Design the underside of a quadcopter's rotor pod, which is also its leg. Datum: the rotor's axis, +x outward, z up from the floor.

- The pod's roof ends at z 44, radius 20, with a lobe of radius 9.6 round the motor's axis; its wall is 1 mm thick. The arm's roof, 11 to 12 mm wide, runs inward; the arm's fixed lower half ends at x -34.6.
- Roof bosses, 3.2 mm wide, end at z 41.9 (x -26.5) and z 40.3 (x -38). A seat round the latter lies at z 41.3. A thin web along the arm's roof joins the two bosses, its lower edge at z 43.1.
- The gear carrier's underside is at z 40, with 1.7 mm holes at (0,±14.8) under further bosses. Its tube, 8.6 mm wide, hangs to z 22, with a thin web to x -5.7.
- The motor, 8.5 mm wide, stands at x -14 down to z 20.
- A strut, 7.6 mm wide, lies at z 42.5 from x 13.1 outward, its screw at x 15.7. On one pod of the four, two 0.6 mm leads pass out under it at y 2.
- A soft foot fills z 0 to 4 under the motor; its stem, 5 mm wide, snaps into the leg's end.

Lift is 0.7 N. The 160 g craft may fall 1 m on to one leg. 400,000 a year.

One leg may have to take 0.16 kg x 9.81 x 1 m = 1.6 J, so the cover is polypropylene, which bends where a stiffer plastic may crack. It is injection moulded with 0.8 mm walls.

Pod floor, leg and the outer part of the arm's lower half are one piece. The leg wraps the motor and tapers to 11 mm at the foot. Two ribs end 0.3 mm under the motor and catch it in a crash.

Two screw cups press the carrier against the roof's bosses, and a third screw holds the cover at x -26.5. Lift puts the arm's underside in tension, 0.7 N x 34.5 mm = 24 N mm at the joint. A 1.5 mm tongue therefore reaches past the joint and loops round the boss at x -38.

The floor is open round the carrier's tube. Four tabs inside the rim centre the roof. Two slots, 4 x 10 mm, open the leg beside the motor, and each needs a slide in the mould.

The model, in build123d:

```python
"""Motor cover."""

import math
from functools import cache
from build123d import *

WALL = 1.0
LEG_WALL = 0.8
DRAFT, SHUT_OFF = 0.75, 3  # of walls; of openings that the two halves of a mould make between them
SEAM = 44  # where upper and lower mouldings meet
GAP = 0.1  # at seams, so that the screw bosses seat first
RIM = SEAM - GAP
ROTOR_R = 85
CLEAR_R = 0.85
HEAD_ROOM_R = 1.55
BOSS_R = 1.6
FLOOR = 1.2  # under a screw's head
LIP_TOP = SEAM + 1.2
ARM_PROFILE = [(8.6, 32), (7.1, 39), (6.2, 46), (5.6, 55), (5.3, 66)]  # radius, distance from the middle
ARM_END = 50.5  # the lower shell meets the motor cover
ARM_SCREW, ARM_SPIGOT, COVER_SCREW, COVER_SPIGOT, SPIGOT_DEPTH = 47, 40.3, 58.5, 41.9, 1  # the bosses to either side of that joint: distance from the middle, and lower end
TONGUE_HALF, TONGUE_Z = 3.5, (ARM_SPIGOT + SPIGOT_DEPTH, 42.8)  # the motor cover's eye on the inner boss
ARM_BOSS, COVER_BOSS, ARM_JOINT = ARM_SCREW - ROTOR_R, COVER_SCREW - ROTOR_R, ARM_END - ROTOR_R  # the same in the pod's frame
LOBE_BLEND = 1.5
POD_R = 20
POD_TOP = (53.6, 51, 7)  # middle, shoulder, corner radius
POD_BOTTOM = (31, 32.4, 11.4)
LOBE_R, LOBE_TOP = 9.6, (51.7, 51.3, 5)
LEG_PROFILE = [(LOBE_R, SEAM), (9.1, 39), (8, 33), (7.5, 26), (7.2, 18), (6.7, 10), (5.5, 4)]
LEG_SLOT = (4, 20.5, 30.5)  # width, bottom, top
FOOT_H = 4
FOOT_STEM_R = 2.5
POD_SCREWS = [(0, 14.8), (0, -14.8)]
POD_LIPS = (45, -45, 125, -125)
MODULE = 0.4
PINION_TEETH = 11
WHEEL_TEETH = 59
MOTOR_X = -MODULE * (PINION_TEETH + WHEEL_TEETH) / 2
MOTOR_L = 20
DECK = 40  # the carrier's underside and the motor's face
TUBE_RIB_R = 4.3
WEB_X = -5.7
STRUT_ROWS = [(13.1, 3.8, 42.5, 48), (19, 3.8, 42.5, 48), (24.5, 3.8, 42.55, 48.05), (30, 3.8, 42.8, 48.25), (35.5, 3.8, 43.15, 48.5), (40.5, 3.8, 43.6, 48.9), (44.5, 3.8, 44.3, 49.8),
              (47.5, 3.9, 45.4, 52), (50, 4.1, 47.1, 55.6), (52.2, 4.6, 49.5, 59.8), (54.4, 5.3, 52.5, 63.5), (56.8, 5.9, 55.8, 65.8), (59.4, 6.3, 58.6, 66.6), (62, 6.4, 60.4, 66.6)]
STRUT_SCREW = 15.7
LEAD_NOTCH = ((1.3, 2.7), 41.2)  # the leads' way out of the motor cover: y, floor


def taper(height, angle=DRAFT):
    return abs(height) * math.tan(math.radians(angle))


class Post(BasePartObject):
    """A drafted boss or core pin along z, with this radius at its free end."""

    def __init__(self, radius, free, root, draft=DRAFT, mode=Mode.ADD):
        plane, high = Plane((0, 0, free), x_dir=(1, 0, 0), z_dir=(0, 0, root - free)), abs(root - free)
        super().__init__(Solid.make_cone(radius, radius + taper(high, draft), high, plane) if draft else Solid.make_cylinder(radius, high, plane), mode=mode)


class Rib(BasePartObject):
    """A drafted block along z, which spans xs and ys at its free end."""

    def __init__(self, xs, ys, free, root, draft=DRAFT, mode=Mode.ADD):
        (x0, x1), (y0, y1) = sorted(xs), sorted(ys)
        ends = [Wire.make_polygon([(x0 - e, y0 - e, z), (x1 + e, y0 - e, z), (x1 + e, y1 + e, z), (x0 - e, y1 + e, z)]) for z, e in ((free, 0), (root, taper(root - free, draft)))]
        super().__init__(Solid.make_loft(ends, ruled=True), mode=mode)


def dome(radius, form, inset, x=0.0):
    """Half a pod or a motor lobe, from the seam on."""
    middle, shoulder, corner = form
    drop = math.copysign(inset, middle - SEAM)
    with BuildPart() as half:
        with BuildSketch(Plane.XZ):
            with BuildLine():
                FilletPolyline((2, middle - drop), (radius - inset - 0.3, shoulder - drop), (radius - inset, SEAM), radius=corner - inset)
                Polyline((radius - inset, SEAM), (0, SEAM), (0, middle - drop), (2, middle - drop))
            make_face()
        revolve(axis=Axis.Z, revolution_arc=360)
    return half.part.solid().rotate(Axis.Z, 0 if x == 0 else 20).translate((x, 0, 0))


@cache
def arm(side, inset=0.0):
    """The upper (1) or lower (-1) half of an arm, in the pod's frame."""
    rows = [(far - ROTOR_R, radius - inset) for radius, far in ARM_PROFILE]
    with BuildPart() as half:
        with BuildSketch(Plane.XY.offset(SEAM)):
            with BuildLine():
                Spline(*rows)
                Polyline(rows[-1], (rows[-1][0], 0), (rows[0][0], 0), rows[0])
            make_face()
        revolve(axis=Axis((0, 0, SEAM), (side, 0, 0)), revolution_arc=180)
    return half.part.solid()


@cache
def leg(inset=0.0):
    rows = [(radius - inset, z) for radius, z in LEG_PROFILE[:-1]] + [(LEG_PROFILE[-1][0] - 0.75 * inset, FOOT_H + inset)]
    with BuildPart() as whole:
        with BuildSketch(Plane.XZ):
            with BuildLine():
                Spline(*rows)
                Polyline(rows[-1], (0, rows[-1][1]), (0, SEAM), rows[0])
            make_face()
        revolve(axis=Axis.Z)
    return whole.part.solid().translate((MOTOR_X, 0, 0))


def creases(solid, near):
    """The edges, off the seam, at which two bodies run into each other."""
    return [e for e in solid.edges().filter_by(GeomType.BSPLINE) if abs(e.position_at(0.5).Z - SEAM) > 0.5 and near(e)]


@cache
def limb(side, inset=0.0):
    """Pod, motor lobe and arm above (1) or below (-1) the seam."""
    with BuildPart() as half:
        add(dome(POD_R, POD_TOP if side > 0 else POD_BOTTOM, inset))
        add(dome(LOBE_R, LOBE_TOP, inset, MOTOR_X) if side > 0 else leg(inset))
        add(arm(side, inset))
        if not inset:
            fillet(creases(half.part, lambda e: e.position_at(0.5).X < MOTOR_X - 0.7 * LOBE_R), LOBE_BLEND)
    return half.part.solid()


def lip(far, depth):
    """A tab inside a wall at x = far, which stands above the seam and centres the upper shell."""
    with BuildPart() as tab:
        Rib((far - WALL - 1.2, far - WALL - 0.25), (-1.5, 1.5), LIP_TOP, RIM - 1)
        Rib((far - WALL - 1.3, far - 0.5), (-1.6, 1.6), RIM, RIM - depth)
    return tab.part


COVER_CUPS = [(at, DECK, DECK) for at in POD_SCREWS] + [((COVER_BOSS, 0), COVER_SPIGOT, COVER_SPIGOT + SPIGOT_DEPTH)]  # place, seat, top


def leg_slot(side, depth=4):
    wide, bottom, top = LEG_SLOT
    with BuildPart() as slot:
        with BuildSketch(Plane.XZ.offset(-side * 5)):
            with Locations((MOTOR_X, (bottom + top) / 2)):
                SlotOverall(top - bottom, wide, rotation=90)
        extrude(amount=-side * depth, taper=-2)
    return slot.part


def lead_notch():
    return Rib((POD_R - 1.6, POD_R + 1), *LEAD_NOTCH, SEAM, SHUT_OFF, mode=Mode.PRIVATE)


_, half, rim, _ = STRUT_ROWS[0]
with BuildPart() as inside:
    for at, _, top in [*COVER_CUPS, ((STRUT_SCREW, 0), rim, rim)]:  # the last bears the strut's root, round the head of its screw
        with Locations(at):
            Post(HEAD_ROOM_R + LEG_WALL + 0.1, top, POD_BOTTOM[0])
    Rib((ARM_JOINT - 2, ARM_JOINT + WALL), (-8, 8), TONGUE_Z[1], SEAM - 10)  # end wall and keel lead the tongue's pull into the arm
    Rib((ARM_JOINT, COVER_BOSS), (-0.4, 0.4), TONGUE_Z[1], SEAM - 10)
    for side in (-1, 1):  # catch the motor in a crash
        Rib((MOTOR_X - 0.45, MOTOR_X + 0.45), (side * 3.3, side * 8), DECK - MOTOR_L - 0.3, FOOT_H)
with BuildPart() as room:
    add(limb(-1, LEG_WALL))
    add(inside.part, mode=Mode.SUBTRACT)
with BuildPart() as lips:
    with Locations(*[Rot(0, 0, a) for a in POD_LIPS]):
        add(lip(POD_R, 8))
    add(Solid.make_cylinder(30, 20, Plane((0, 0, RIM - 20.5))).cut(dome(POD_R, POD_BOTTOM, LEG_WALL / 2)), mode=Mode.SUBTRACT)
with BuildPart() as cover:
    add(limb(-1))
    add(room.part, mode=Mode.SUBTRACT)
    Rib((-60, 30), (-30, 30), RIM, SEAM + 1, 0, mode=Mode.SUBTRACT)
    Rib((-60, ARM_JOINT), (-15, 15), SEAM, SEAM - 15, mode=Mode.SUBTRACT)
    with BuildSketch(Plane.XY.offset(TONGUE_Z[0])):  # the tongue reaches into the lower shell and ties the arm's lower half together
        with Locations((ARM_BOSS, 0)):
            Circle(TONGUE_HALF)
            Rectangle(ARM_JOINT + WALL / 2 - ARM_BOSS, 2 * TONGUE_HALF, align=(Align.MIN, Align.CENTER))
            Circle(BOSS_R + GAP, mode=Mode.SUBTRACT)
    extrude(amount=TONGUE_Z[1] - TONGUE_Z[0])
    add(lips.part)
    Rib((STRUT_SCREW, POD_R + 1), (-half - GAP, half + GAP), rim, SEAM, SHUT_OFF, mode=Mode.SUBTRACT)
    add(lead_notch(), mode=Mode.SUBTRACT)
    for at, seat, _ in COVER_CUPS:
        with Locations(at):
            Post(HEAD_ROOM_R, seat - FLOOR, POD_BOTTOM[0], mode=Mode.SUBTRACT)
            Post(CLEAR_R, seat, seat - 2, 0, mode=Mode.SUBTRACT)
    with Locations((COVER_BOSS, 0)):
        Post(BOSS_R + GAP / 2, COVER_SPIGOT, SEAM, 3, mode=Mode.SUBTRACT)
    with Locations((STRUT_SCREW, 0)):
        Post(HEAD_ROOM_R, rim, POD_BOTTOM[0], mode=Mode.SUBTRACT)
    with BuildSketch(Plane.XY.offset(POD_BOTTOM[0] - 1)):  # the carrier's tube stands out here
        Circle(TUBE_RIB_R + 0.45)
        with Locations((WEB_X / 2, 0)):
            RectangleRounded(-WEB_X + 0.7, 2, 0.6)
    extrude(amount=3.2, mode=Mode.SUBTRACT)
    with Locations((MOTOR_X, 0)):
        Post(FOOT_STEM_R, FOOT_H, FOOT_H + 2, 0, mode=Mode.SUBTRACT)
    for side in (-1, 1):
        add(leg_slot(side), mode=Mode.SUBTRACT)

result = cover.part
```
